The stem joins a spring-loaded lock bolt to the link that withdraws it. Measure from the floor of the bolt's spring bore, with the bolt locked.

- The bolt's floor is 14 mm thick, with an 8 mm hole through it. Stem and bolt stay together for life.
- A spring surrounds the stem, 11.7 mm across inside.
- A brass cap guides the stem in a 10 mm bore, from 35 to 40 mm.
- The link lies flat against the stem's end, its near face at 41 mm. It must come off, so that bolt and stem can be taken out past the cap's place.
- The stroke is 15 mm, outward.
- An air cylinder, 31 mm to one side, pulls through the link with up to 105 N.
- It moves at every tool change, in a covered space with some grease.
- 200 pieces a year are wanted.

The stem slides in a guide, carries an off-centre pull, and must sit square in the bolt. I turn it from heat-treated 42CrMo4 and grind shank and spigot about one axis, so that the bolt does not bind between its own guide and the cap.

The shank is 9.97 mm: 0.03 mm of play in the cap, and 0.9 mm clear of the spring. It is 41 mm long, which keeps the link 1 mm off the cap.

The spigot is 8.025 mm for a press fit in the 8 mm hole, and 13 mm long, so it does not reach the bolt's tip. A relief groove beside the shoulder lets the stem seat flat. That groove, 7.4 mm across, is the weakest section. Even if it took the whole offset moment, 105 x 31 = 3.3 N m, it would see 81 N/mm².

An M4 thread in the outer end, 14 mm deep, holds the link by one screw.

The part in build123d (millimetres):

```python
"""Bolt stem."""

from math import radians, tan
from build123d import *

PITCH = {2.5: 0.45, 3: 0.5, 4: 0.7, 5: 0.8, 6: 1, 8: 1.25, 10: 1.5, 12: 1.75, 16: 2}
RUN = 0.03
RELIEF_W = 2
RELIEF_DEPTH = 0.3
EDGE = 0.5  # chamfer of a turned rim
WHEEL_R = 122
LOCK_STROKE = 15
BOLT_TIP = WHEEL_R + 1 - LOCK_STROKE  # radius of the locked bolt's tip, from the axis of the wheel that it locks
BOLT_FLOOR = 14
BOLT_STEM, BOLT_THREAD_L, BOLT_SPIGOT, BOLT_SPIGOT_L, BOLT_PRESS = 10, 14, 8, 13, 0.025
GUIDE_IN = WHEEL_R + 2
GUIDE_L = 35
GUIDE_CAP_T = 3
LINK_R = GUIDE_IN + GUIDE_L + GUIDE_CAP_T + 1
BOLT_STEM_L = LINK_R - BOLT_TIP - BOLT_FLOOR
DOWN = (Align.CENTER, Align.CENTER, Align.MAX)


def half_section(*points, plane=Plane.XZ):
    with BuildSketch(plane) as section:
        Polygon(*points, align=None)
    return section.sketch


def bore(d, depth):
    Cylinder(d / 2, depth, align=DOWN, mode=Mode.SUBTRACT)


def drill(d, depth):
    """A blind hole that ends in the drill's point."""
    tool = half_section((0, 0), (0, -depth - d / 2 / tan(radians(59))), (d / 2, -depth), (d / 2, 0))
    add(Solid.revolve(tool.face(), 360, Axis.Z), mode=Mode.SUBTRACT)


def tap(d, depth, pitch=None):
    pitch = pitch or PITCH[d]
    bore(d, depth)
    drill(round(d - pitch + 0.01, 1), depth + 3 * pitch)


def recess(inner, outer, low, high):
    """A square groove about z."""
    add(Solid.revolve(half_section((inner, low), (outer, low), (outer, high), (inner, high)).face(), 360, Axis.Z), mode=Mode.SUBTRACT)


r, spigot = (BOLT_STEM - RUN) / 2, (BOLT_SPIGOT + BOLT_PRESS) / 2
with BuildPart() as stem:
    revolve(half_section((0, -BOLT_SPIGOT_L), (spigot - 0.3, -BOLT_SPIGOT_L), (spigot, 1 - BOLT_SPIGOT_L), (spigot, 0), (r, 0), (r, BOLT_STEM_L - EDGE),
                         (r - EDGE, BOLT_STEM_L), (0, BOLT_STEM_L)), Axis.Z)
    recess(spigot - RELIEF_DEPTH, spigot, -RELIEF_W, 0)
    with Locations((0, 0, BOLT_STEM_L)):
        tap(4, BOLT_THREAD_L)

result = stem.part
```
